- Closes the inboard end of a wing panel and holds its skins to shape. A nylon root piece is glued to one face, a foam core lies against the other.
- Wing section: NACA four-digit form, chord 229 mm, 9% thick, 1% camber with its peak at mid-chord, trailing edge 1 mm thick. The skins are 0.9 mm thick and glued on.
- All places are from the leading edge and the chord line. Spar: carbon tube, 14 mm, 78 behind and 1.7 above.
- A spruce web across the wing has its front face 159 mm behind the leading edge; the rib ends there.
- Two servo leads pass on the mean line, 120 and 148 mm behind. Each plug needs a 9 mm hole.
- It passes on about 1.5 N m of twist.
- Quantity: four a year.

This is a flat shape with glue on every edge, so 3 mm plywood cut by laser suits it. Wood takes epoxy well, and a change of section is only a new file.

The outline lies 1.05 mm inside the wing's surface: 0.9 for the skin and 0.15 for glue. It stops square at the spruce web, which is glued to its end.

The spar's hole is 14.15 mm, a close fit that lets the tube slide in with glue. It leaves only about 1.8 mm of wood below the tube and 2.5 above. The rear lead hole leaves about 1.8 mm on each side too. These bridges would be weak in a bare rib, but the skins are bonded along them and the nylon root piece backs the whole face.

Ahead of the spar there is a slot, 46 by 8 mm, which ends 7 mm short of the spar's hole.

The part in build123d (millimetres):

```python
"""Inner rib. The leading edge is at x = 392 and the chord line at y = 0; the thickness runs along z. In the names and notes below, y is the place along the span and z the height above the chord."""

import math
from bisect import bisect
from build123d import *

GLUE = 0.15  # bond line
WING_LE = 392
WING_TE = 621
WING_THICK = 0.09
WING_CAMBER = 0.01
TE_T = 1
ROOT_Y = 74
PANEL_Y = 650
TIP_Y = 979
PLAN = [(PANEL_Y, WING_LE), (730, 402), (815, 416), (899, 435), (950, 452), (TIP_Y, 463)]  # y, leading edge
SKIN, SHELL = 0.9, 0.8  # formed skin and sintered wall
SPAR_X = 470
SPAR_Z = 1.7
SPAR_D = 14
RIB_T = 3
WEB_T = 4
LEAD_HOLES = ((512, 9), (540, 9))  # x, diameter; a servo's plug passes
FLAP_X = 563
AILERON_X = 581
LUG_REACH = 8
CUT = Mode.SUBTRACT


def between(rows, at):
    """The row at that place, on smooth curves that pass through the given rows and never overshoot them."""
    k = min(max(bisect([row[0] for row in rows], at) - 1, 0), len(rows) - 2)

    def slope(i, j):
        p, q = ((rows[n + 1][j] - rows[n][j]) / (rows[n + 1][0] - rows[n][0]) for n in (max(i - 1, 0), min(i, len(rows) - 2)))
        return 2 * p * q / (p + q) if p * q > 0 else 0

    h = rows[k + 1][0] - rows[k][0]
    t = (at - rows[k][0]) / h
    return [(1 - t) ** 2 * ((1 + 2 * t) * rows[k][j] + t * h * slope(k, j)) + t * t * ((3 - 2 * t) * rows[k + 1][j] + (t - 1) * h * slope(k + 1, j)) for j in range(1, len(rows[0]))]


def steps(first, last, count, power=1):
    return [first + (last - first) * (k / count) ** power for k in range(count + 1)]


def curve(points, ways=None):
    """A spline through these points, with evenly spaced knots."""
    return Edge.make_spline([Vector(p) for p in points], ways, parameters=list(range(len(points))), scale=False)


def closed(*edges):
    """The face inside these edges, with straight lines across the gaps between them."""
    gaps = [(a @ 1, b @ 0) for a, b in zip(edges, edges[1:] + edges[:1])]
    return Face(Wire([e for edge, (p, q) in zip(edges, gaps) for e in ([edge, Edge.make_line(p, q)] if (p - q).length > 1e-6 else [edge])]))


def circles(places, d, mode=CUT):
    with Locations(*places):
        Circle(d / 2, mode=mode)


def thickness(u, chord, half):
    """Half the thickness of a four-digit aerofoil at that share of its chord, with a blunt trailing edge."""
    return 10 * half * (0.2969 * math.sqrt(u) - 0.126 * u - 0.3516 * u ** 2 + 0.2843 * u ** 3 - 0.1036 * u ** 4) + TE_T / 2 * u ** 2


def foil_core(plane, le, te, half, camber=0, wall=SHELL, end=None):
    """The room inside a section's wall, blunt at both ends."""
    def room(u):
        rate = (thickness(u + 1e-3, te - le, half) - thickness(u, te - le, half)) / (1e-3 * (te - le))
        return thickness(u, te - le, half) - wall * math.hypot(1, rate)
    inside = [u for u in steps(0, 1, 1000) if room(u) > 0.8]
    shares = steps(inside[0], (end - le) / (te - le) if end else inside[-1], 12, 1.6)
    upper, lower = ([plane.from_local_coords((le + u * (te - le), 4 * camber * u * (1 - u) * (te - le) + side * room(u))) for u in shares] for side in (1, -1))
    return closed(curve(lower), curve(upper[::-1]))


def wing_sizes(y):
    le = between(PLAN, y)[0] if y > PANEL_Y else WING_LE
    return le, WING_TE, WING_THICK * (WING_TE - le) / 2, WING_CAMBER


def wing_height(x, y, side, inset=0):
    """z of the upper (1) or lower (-1) surface, or of the mean line (0), above the chord."""
    le, te, half, camber = wing_sizes(y)
    u = (x - le) / (te - le)
    return 4 * camber * u * (1 - u) * (te - le) + side * (thickness(u, te - le, half) - inset)


FLAP_WEB_X, AILERON_WEB_X = (x - LUG_REACH - WEB_T for x in (FLAP_X, AILERON_X))
y = ROOT_Y
end = FLAP_WEB_X
spar = SPAR_D
lead_holes = LEAD_HOLES

le = wing_sizes(y + RIB_T)[0]
with BuildPart() as piece:
    with BuildSketch():
        add(foil_core(Plane.XY, *wing_sizes(y + RIB_T), SKIN + GLUE, end))
        circles([(SPAR_X, SPAR_Z)], spar + 0.15)
        for x, d in lead_holes:
            circles([(x, wing_height(x, y, 0))], d)
        if SPAR_X - le > 50:
            with Locations(((le + SPAR_X) / 2 + 2, wing_height(le + 30, y, 0))):
                SlotOverall(SPAR_X - le - 32, 8, mode=CUT)
    extrude(amount=RIB_T)

result = piece.part
```
